- A coloured ring that covers a row of screw heads round a robot's upper arm and keeps dirt out of them.
- Seat: a groove 123 mm in diameter, 7.6 mm wide and 0.5 mm deep, in a tube 124 mm across. The heads are 7.5 mm wide and lie flush.
- It goes on last, over the finished arm from its free end, past a joint barrel 128 mm across and 154 mm long.
- It must stay put without help while the arm swings, and come off by hand for service.
- Wiped daily with laboratory cleaners.
- 100 a year.

The hard moment is fitting. Round the joint barrel the girth is about 2 × (128 + 154) = 564 mm, while the ring's own is 383 mm, so it stretches by up to half. Silicone takes that and springs back; a rigid ring would need a split.

It is moulded with a plain rectangular section, which keeps the mould simple. The bore is 121.8 mm, so the ring sits stretched by 1% on its 123 mm seat, and that grip holds it without adhesive. The width of 7.6 mm fills the groove, whose sides stop it from creeping. At 1.9 mm thick it stands about 1.4 mm proud of the tube, enough to catch with a finger for removal. The colour is in the rubber, so it cannot flake when stretched.

CAD program (CadQuery, mm):

```python
"""Upper arm band."""

import cadquery as cq

STRETCH = 0.02
LARGE_END = 124
NARROW_BAND = 7.6
NARROW_BAND_T = 0.5

outer = LARGE_END + 1.6
inner = (LARGE_END - 2 * NARROW_BAND_T) * (1 - STRETCH / 2)
width = NARROW_BAND

band = cq.Workplane("XY").circle(outer / 2).circle(inner / 2).extrude(width)

result = band
```
